- Job: joins a front landing leg to the underside of a spraying drone's frame.
- Datum: the point where the leg's axis meets the frame's flat face. The leg leans 28° from that face's normal.
- Frame: two M5 threads, right through a wall about 5.5 mm thick, 22 mm each side of the datum, on a line square to the lean. Button heads are 9.5 mm across.
- Leg: round aluminium tube, 25 mm outside. Its end lies 10 mm down the axis from the datum, and a 5.5 mm cross hole 44 mm down, in the plane of the lean.
- Load: 450 N upward in a full-tank landing, acting about 56 mm to the side of the datum, so 25 N m.
- Outdoors, with fertiliser and wash water.
- Yearly need: 80,000.

A welded socket would need a jig for the 28° angle on every piece. At 80,000 a year I cast the angle in: one A380 die casting, with a barrel along the leg and a flange cut across it at 28°.

All draft runs along the leg, so the cored bore and the outside draw in one line. The bore is then opened to 25.2 mm for 52 mm of its length. Above that the cored hole is left narrower, and the step stops the tube 10 mm from the frame. The long socket takes the 25 N m as a side couple, and the cross bolt only keeps the leg in.

The barrel is about 33.5 mm across at the top, as large as the screw heads beside it allow, and leaves a wall of 3.3 mm at the mouth. Two flats give the cross bolt's head and nut a square seat. The flange is 6.5 mm thick, with ears reaching 30 mm each way, so the far screw sees only about 0.5 kN.

The part in build123d (millimetres):

```python
"""Front leg bracket."""

from functools import cache
from math import acos, radians, sin, tan
from build123d import *

BODY_AT, BODY_PITCH = (0, 27, 546), 9
ROOT_X, ROOT_Y = 205, 307  # where the arms leave the end frames
ENDS = {
    "front": dict(pitch=-4, lean=0, sweep=30, rise=8, cant=-5.5, fold=120, link=16, lever=106, leg_x=172, floor=-74),
    "rear": dict(pitch=4, lean=6, sweep=36, rise=-12, cant=9.5, fold=122, link=13, lever=113, leg_x=157, floor=-86),
}
WEB_Y = -48.5
FRAME_H = 68
OUTER_DRAFT = 0.6
LEG_TOP_Y, LEG_EARS, LEG_FLANGE = -22, 22, 6.5
LEG_D = 25
TRACK = 452
LEG_LEAN = 7
SKID_Z = 18
LEG_SOCKET = (10, 62)
SKID = [(-430, 0), (-255, 0), (-158, 60), (150, 60), (247, 0), (422, 0)]  # y, height up the hoop's plane
LEG_BOLT = 44
CUT = Mode.SUBTRACT
X, Y, Z = Vector(1, 0, 0), Vector(0, 1, 0), Vector(0, 0, 1)


def point(frame, *at):
    return (frame * Pos(*at)).position


def way(frame, *along):
    return point(frame, *along) - frame.position


def slope(angle):
    return tan(radians(angle))


BODY = Pos(BODY_AT) * Rot(-BODY_PITCH, 0, 0)
END = {"front": BODY * Pos(0, ROOT_Y, 0) * Rot(ENDS["front"]["pitch"], 0, 0), "rear": BODY * Pos(0, -ROOT_Y, 0) * Rot(ENDS["rear"]["pitch"], 0, 180)}


def jaw(end, hand=1):
    return Pos(hand * ROOT_X, 0, 0) * Rot(0, -hand * ENDS[end]["lean"], 0)


def flange_z(y):
    """Half the height of an end frame, which has draft."""
    return FRAME_H / 2 - (y - WEB_Y) * slope(OUTER_DRAFT)


def leg_seat(end, hand):
    return jaw(end, hand) * Pos(hand * (ENDS[end]["leg_x"] - ROOT_X), LEG_TOP_Y, -flange_z(LEG_TOP_Y)) * Rot(OUTER_DRAFT, 0, 0)


def hoop_corners(side):
    """Corners of a leg hoop's centre line, from the rear frame to the front frame."""
    skid = [Vector(side * (TRACK / 2 - up * slope(LEG_LEAN)), y, SKID_Z + up) for y, up in SKID]
    return [(END["rear"] * leg_seat("rear", -side)).position, *skid, (END["front"] * leg_seat("front", side)).position]


def leg_line(end, side):
    """Top of a leg, and the way down it."""
    top, foot = hoop_corners(side)[:2] if end == "rear" else hoop_corners(side)[:-3:-1]
    return top, (foot - top).normalized()


def leg_bracket_place(end, side):
    """The bracket's place, z up the leg, and the angle between the leg and the frame's normal."""
    top, down = leg_line(end, side)
    normal = way(END[end] * leg_seat(end, side if end == "front" else -side), Z)
    return Plane(top, x_dir=down.cross(normal), z_dir=-down).location, normal.get_angle(-down)


def rounded_path(corners, radii, closed=True):
    """Lines through the corners, joined by arcs."""
    ends, edges = [], []
    for k, (corner, radius) in enumerate(zip(corners, radii)):
        if not radius:
            ends.append((corner, None, corner))
            continue
        back, on = (corners[k - 1] - corner).normalized(), (corners[(k + 1) % len(corners)] - corner).normalized()
        half = acos(back.dot(on)) / 2
        ends.append((corner + back * (radius / tan(half)), corner + (back + on).normalized() * (radius / sin(half) - radius), corner + on * (radius / tan(half))))
    for k, (start, middle, stop) in enumerate(ends):
        if (closed or k) and (start - ends[k - 1][2]).length > 1e-6:
            edges.append(Edge.make_line(ends[k - 1][2], start))
        if middle is not None:
            edges.append(Edge.make_three_point_arc(start, middle, stop))
    return Wire(edges)


def sketch(points):
    """A face in the XY plane through corners (x, y) or (x, y, radius)."""
    if sum(a[0] * b[1] - b[0] * a[1] for a, b in zip(points, [*points[1:], points[0]])) < 0:
        points = points[::-1]
    return Face(rounded_path([Vector(*p[:2]) for p in points], [p[2] if len(p) > 2 else 0 for p in points]))


def oblong(width, height, radius=0, x=0, y=0):
    return [(x + i * width / 2, y + j * height / 2, radius) for i, j in ((-1, -1), (1, -1), (1, 1), (-1, 1))]


def both_sides(half):
    """An outline from its right half."""
    return [*half, *((-p[0], *p[1:]) for p in half[::-1] if p[0])]


def prism(points, start, stop, draft=0, along="z", at=Location()):
    """The outline drawn from start to stop, narrowing by the draft. Its corners are (x, y) along z, (x, z) along y and (y, z) along x."""
    first, second, axis = {"z": (X, Y, Z), "y": (X, Z, Y), "x": (Y, Z, X)}[along]
    plane = Plane(axis * start, x_dir=first, z_dir=axis * (stop - start))
    face, rise = sketch([(p[0], p[1] * round(plane.y_dir.dot(second)), *p[2:]) for p in points]), Z * abs(stop - start)
    return at * plane.location * (Solid.extrude_taper(face, rise, draft) if draft else Solid.extrude(face, rise))


def pad(*sizes, mode=Mode.ADD, **how):
    add(prism(*sizes, **how), mode=mode)


def pocket(*sizes, **how):
    add(prism(*sizes, **how), mode=CUT)


def rod(at, along, diameter, length, draft=0):
    plane = Plane(tuple(at), z_dir=along)
    return Solid.make_cone(diameter / 2, diameter / 2 - length * slope(draft), length, plane) if draft else Solid.make_cylinder(diameter / 2, length, plane)


def bosses(places, along, diameter, length, draft=0):
    add([rod(at, along, diameter, length, draft) for at in places])


def holes(places, along, diameter, length, draft=0):
    add([rod(at, along, diameter, length, draft) for at in places], mode=CUT)


def drill(table):
    """Holes from a table of (mouth, way, diameter, depth, kind); kind is drill, ream or tap."""
    add([rod(at - along * 0.5, along, diameter, depth + 0.5) for at, along, diameter, depth, _ in table], mode=CUT)


def hole(frame, at, along, diameter, depth, kind="drill"):
    return point(frame, *at), way(frame, along), diameter, depth, kind


def leg_flange(end):
    return Rot(-leg_bracket_place(end, 1)[1], 0, 0)


@cache
def leg_bracket_casting(end):
    depth, flange = LEG_SOCKET[1], leg_flange(end)
    with BuildPart() as part:
        bosses([(0, 0, 20)], -Z, 34, depth + 20, 0.8)
        pad(oblong(13, 37, 2), 20, -depth + 6, 0.5)  # flats for the cross bolt
        add(prism(both_sides([(12, -20, 10), (30, -7, 6), (30, 7, 6), (12, 20, 10)]), 20, -30, 1) & prism(oblong(99, 99), 5, -LEG_FLANGE, at=flange))
        pocket(oblong(150, 150), 0, 60, at=flange)
        holes([(0, 0, -depth)], Z, LEG_D - 0.4, depth + 20, 1)
    return part.part


def leg_bracket_holes(end):
    return [hole(Location(), (0, 0, -LEG_SOCKET[1]), Z, LEG_D + 0.2, LEG_SOCKET[1] - LEG_SOCKET[0]), hole(Location(), (0, 18, -LEG_BOLT), -Y, 5.5, 37),
            *(hole(leg_flange(end), (x, 0, 0), -Z, 5.5, LEG_FLANGE + 1) for x in (-LEG_EARS, LEG_EARS))]


end = "front"

with BuildPart() as part:
    add(leg_bracket_casting(end))
    drill(leg_bracket_holes(end))

result = part.part
```
